The ram carries a lift cylinder's thrust, 20 kN in normal work and 28 kN in a jolt, from a 40 mm piston to a loose strut that holds up a pallet truck's forks. Heights count from the piston's top face: the strut's lower cup, 22.6 mm across with a 12 mm spigot 8 mm long under it, bears at 24 mm; the strut is 18 mm thick and leans up to 0.6°; its upper cup begins at 168 mm. A 30 mm bush and a wiper lie between 127 and 151 mm with the lift down, and 120 mm lower with it up, in dusty air. The piston must come off for new seals and has room for a central joint 22 mm deep; 200 rams are needed a year.

The strut has to stand deep inside, so the ram is a tube with a floor. A 23 mm bore, 135 mm deep, puts that floor at 24 mm and leaves 2.5 mm round the strut for its lean. The wall is 3.5 mm thick, but the thrust enters at the floor and doesn't pass through it. The cup presses there with 28,000 / 244 = about 115 MPa. A 12.5 mm hole below takes its spigot.

At 159 mm long, the ram ends 8 mm above the wiper when down and 9 mm short of the upper cup.

An M16 x 1.5 spigot, 19 mm long, holds the piston. The shoulder takes the thrust, and pushes the piston down against seal friction as the forks sink, so the thread only keeps the piston on and draws it up when the ram is pulled out of the cylinder; an undercut lets the shoulder seat. The ram is turned from ground bar of hardened shaft steel, bought hard-chromed against wear and dust.

The part in CadQuery (millimetres):

```python
"""Ram. z = 0 is the shoulder that the piston is screwed against, M16 x 1.5. It is hollow: the strut stands on its floor, and has 2.5 mm to sway each way."""

import cadquery as cq

RAM_D = 30
RAM_L = 159
RAM_THREAD = 16
RAM_SPIGOT = 19
RAM_BORE = (23, 135)
RAM_PILOT = (12.5, 9)
LEAD_IN = 0.5

(bore, deep), (pilot, more) = RAM_BORE, RAM_PILOT

spigot = (
    cq.Workplane("XY", origin=(0, 0, -RAM_SPIGOT))
    .circle(RAM_THREAD / 2)
    .extrude(RAM_SPIGOT - 3)
    .faces("<Z")
    .edges()
    .chamfer(1)
)
relief = cq.Workplane("XY", origin=(0, 0, -3)).circle((RAM_THREAD - 2.4) / 2).extrude(3)

ram = (
    cq.Workplane("XY")
    .circle(RAM_D / 2)
    .extrude(RAM_L)
    .edges("%CIRCLE")
    .chamfer(1)
    .union(relief)
    .union(spigot)
    .faces(">Z")
    .workplane()
    .cboreHole(pilot, bore, deep, deep + more)
    .faces(">Z")
    .edges(cq.selectors.RadiusNthSelector(0))
    .chamfer(LEAD_IN)
)

result = ram
```
